The wearer of a walking exoskeleton leans on a flat metal back plate, and this pad comes between. Taking heights from the hip axis and widths from the middle, the plate spans 104 to 294 mm and is about 79 mm wide near its lower end, 190 mm further up. It has a window 84 mm wide, from 193 to 269 mm up. Chest belts start 57 mm to either side. Four M6 button-head screws, heads 10.5 mm across, sit at ±15 mm, 116 and 152 mm up. They must stay reachable with a hex key after the pad is bonded on. The wearer may press back with about 860 N. Up to 20 mm of thickness is allowed. The yearly number is 50.

Foam spreads the wearer's push. The pad has about 18,800 mm², but only some 12,600 mm² of it has plate behind, as the rest lies over the window; on that, 860 N is 0.068 MPa. Soft cushion foam would go nearly flat under this, so the sheet is a firm closed-cell foam that keeps at least half its thickness: cross-linked polyethylene of 45 kg/m³, which takes about 0.1 MPa before it is pressed to half. The pad is 112 mm wide, which just fits between the belt ends, and 182 mm high, from 104 to 286 mm above the hips. It bridges the plate's window, so the window's edges don't meet the back.

I take 15 mm of thickness from the 20 allowed, because every millimetre moves the frame away from the body. It also buries the screw heads well below the surface. Four 12 mm holes let the 10.5 mm heads and a key pass, so the plate can come off its frame with the pad still bonded. Rounded corners leave nothing sharp to press. The upper two have a radius of 24 mm. With that radius the lower two would overhang the plate's slanting edges by up to 6.5 mm, and such an unbonded lip can start to peel. They have a radius of 45 mm, which keeps them about 2 mm inside those edges. The pad is cut from flat sheet, holes included, without a tool.

The model, in CadQuery:

```python
"""Back pad."""

import cadquery as cq


def pairs(xs, y):
    return [(x, way * y) for x in xs for way in (1, -1)]


WAIST_Z = 134
BACK_PLATE, BACK_PLATE_Z, BACK_SCREWS = (190, 190, 4.76), 104, pairs([-15, 15], 18)
BACK_PAD, KEY_HOLE = (112, 182, 15), 12
PAD_CORNERS = (45, 24)  # lower and upper radius; the lower keeps the pad inside the plate's slanting edges

BACK_MID = BACK_PLATE_Z + BACK_PLATE[1] / 2


def make_back_pad():
    """Cut from firm closed-cell foam: cross-linked polyethylene of 45 kg/m3."""
    width, height, t = BACK_PAD
    lower, upper = PAD_CORNERS
    return (
        cq.Workplane("XY", origin=(0, BACK_MID - 4, 0))
        .box(width, height, t, centered=(True, True, False))
        .edges("|Z").edges("<Y").fillet(lower)
        .edges("|Z").edges(">Y").fillet(upper)
        .faces(">Z").workplane(origin=(0, WAIST_Z, t))
        .pushPoints(BACK_SCREWS)
        .hole(KEY_HOLE)
    )


result = make_back_pad()
```
